- Carries the lower end of the left front kingpin on a model tractor. An eye in the chassis guides the upper end.
- Datum: kingpin axis, level with the flat underside of the chassis rail.
- The rail lies 3.9 to 8.9 mm inboard. On its centreline, 6.4 mm inboard, it has M2.5 threads 10.4 and 16.7 mm ahead and a 2.0 mm hole, 3.3 mm deep, 6.9 mm ahead.
- The kingpin is 3.95 mm in diameter, and turns and slides. The knuckle, 7.6 mm across, rests on the bracket 11 mm below the datum. Its boss for the wheel's axle, 7.4 mm in diameter with its axis 7 mm below the datum, reaches 10.2 mm outboard and swings 26° ahead at full lock.
- A 7 mm collar on the kingpin has its top 14.5 mm below the datum. It must stop the kingpin after 1.5 mm of rise.
- At full lock the wheel's inner face lies 12.4 mm outboard beside the kingpin, and 0.49 mm less for each millimetre ahead.
- Worst load at the kingpin: 46 N up and 42 N outboard.
- Indoor use; 2,000 a year.

The rail's threads are above and ahead of the kingpin, and the knuckle needs a shelf 11 mm lower, so the section is a Z: a 3 mm plate under the rail, a 2 mm wall and a 2 mm jaw. The collar's position fixes the jaw's underside at 13 mm.

The upward 46 N acts 6.4 mm from the wall: 294 N mm on a section 9.9 by 2 mm, leaving out the wall's bevelled corner, or 45 MPa. The outboard pull adds about 18 MPa, before the small gusset helps. Glass-filled nylon carries that.

The outer edge slants inboard toward the front. The jaw's rounded end reaches 4 mm outboard; a straight edge level with it would cut 0.7 mm into the knuckle's boss at full lock, and meet the wheel about 17 mm ahead. Left sharp, the wall's outer rear corner would clear the boss by only 0.09 mm, less than the pin's play of 0.125 mm each way in the jaw, so the two could rub. A bevel on that corner, 0.8 mm wide at the boss's height, leaves 0.4 mm. It runs from the top down to the jaw and widens upward with 1° of draft, so that it leaves the mould with the wall's rear face.

A moulded peg, 1.92 mm in diameter, locates the bracket, because the screws have clearance in their 2.7 mm holes. The jaw's bore is 4.2 mm, so the pin slides freely. A stepped parting line along the top forms the whole shape without a side core. The gusset's sides are nearly 8 mm deep and would drag in the mould if they stood upright, so each has 1° of draft: the gusset narrows from 1.4 mm at the plate to 1.1 mm at its foot.

CAD program (build123d, mm):

```python
"""Left kingpin bracket."""

import math
from build123d import *

DRAFT = 1  # mouldings
SCREW_CLEAR = 2.7
FRONT_D = 50
STUB_Z = FRONT_D / 2
KINGPIN_X, KINGPIN_Y = 35.2, -139
RAIL_X, RAIL_W = 28.8, 5
RAIL_IN = RAIL_X - RAIL_W / 2
RAIL_UNDER = 32
BUMPER_Y, ROW_PITCH = -162, 6.3
PIN_D = 2
PEG_Y = -145.9
LEAD_IN = 0.3
KNUCKLE_H = 8
SIDE = Plane.YZ  # a sketch in (y, z), raised along +x


def outline(*corners):
    """A face through (x, y) corners; a third number rounds that corner."""
    with BuildSketch() as face:
        Polygon(*[c[:2] for c in corners], align=None)
        for c in corners:
            if len(c) > 2:
                fillet(face.vertices().sort_by_distance((c[0], c[1], 0))[0], c[2])
    return face.sketch


def discs(d, *places):
    with BuildSketch() as face:
        with Locations(*(places or [(0, 0)])):
            Circle(d / 2)
    return face.sketch


def prism(sketch, start, end, taper=0, plane=Plane.XY):
    """The sketch raised from one level to another, narrowing by the taper."""
    base, solids = plane.offset(start), []
    way = base.z_dir * math.copysign(1, end - start)
    for face in sketch.faces():
        solid = Solid.extrude(base.from_local_coords(face), way * abs(end - start))
        if taper:
            walls = [f for f in solid.faces() if abs(f.normal_at().dot(way)) < 0.01]
            solid = solid.draft(walls, Plane(base.origin, z_dir=way), taper)
        solids.append(solid)
    return solids


def pad(sketch, start, end, taper=0, plane=Plane.XY, mode=Mode.ADD):
    add(prism(sketch, start, end, taper, plane), mode=mode)


def pocket(sketch, start, end, taper=0, plane=Plane.XY):
    pad(sketch, start, end, taper, plane, Mode.SUBTRACT)


def turned(corners, mode=Mode.ADD):
    """Revolves (radius, z) corners about z."""
    revolve(Plane.XZ * outline(*corners), Axis.Z, mode=mode)


TAB_T = 3
JAW_Z = STUB_Z - KNUCKLE_H / 2 - RAIL_UNDER  # the top of the bracket's lower jaw, from the rail
JAW_T, JAW_WALL = 2, -5.4
BRACKET_UPPER = [(-25, 0), (JAW_WALL, 0), (JAW_WALL + 0.2, JAW_Z), (8, JAW_Z)]
JAW_BORE, PEG_D, PEG_H = 4.2, PIN_D - 0.08, 2
BRACKET_INNER = RAIL_IN - KINGPIN_X - 0.2


def make_right_kingpin_bracket():
    """Origin: on the kingpin's axis, level with the rail's underside."""
    inner, row = BRACKET_INNER, RAIL_X - KINGPIN_X
    with BuildPart() as bracket:
        pad(outline((inner, -19.6, 2.6), (-3.2, -19.6, 3.4), (5.8, 4, 4), (inner, 4, 5)), 0, JAW_Z - JAW_T, DRAFT)
        pad(outline(*BRACKET_UPPER, (8, JAW_Z - JAW_T), (JAW_WALL - 1.8, JAW_Z - JAW_T), (JAW_WALL - 2, -TAB_T), (-25, -TAB_T)), -12, 12, plane=SIDE, mode=Mode.INTERSECT)
        gusset = prism(outline((-12.2, -TAB_T + 1), (-12.2, -TAB_T), (JAW_WALL - 1.6, JAW_Z), (JAW_WALL - 1.6, -TAB_T + 1)), -2.9, -1.5, plane=SIDE)[0]
        add(gusset.draft(gusset.faces().filter_by(Axis.X), Plane((0, 0, -TAB_T), z_dir=(0, 0, -1)), DRAFT))  # its sides narrow downward
        pocket(outline((-1.1, -3), (3.9, -8), (3.9, -3)), 0, JAW_Z, DRAFT)  # bevels the wall's corner, clear of the knuckle's boss at full lock
        pad(discs(PEG_D, (row, PEG_Y - KINGPIN_Y)), 0, PEG_H)
        chamfer(bracket.faces().sort_by(Axis.Z)[-1].edges(), LEAD_IN)
        pocket(discs(SCREW_CLEAR, *[(row, BUMPER_Y + k * ROW_PITCH - KINGPIN_Y) for k in (1, 2)]), 0, -TAB_T)
        turned([(0, JAW_Z), (JAW_BORE / 2 + LEAD_IN, JAW_Z), (JAW_BORE / 2, JAW_Z - LEAD_IN), (JAW_BORE / 2, JAW_Z - JAW_T), (0, JAW_Z - JAW_T)], Mode.SUBTRACT)
    return bracket.part


part = make_right_kingpin_bracket()

with BuildPart() as other:
    add(part)
    mirror(about=Plane.YZ, mode=Mode.REPLACE)

result = other.part
```
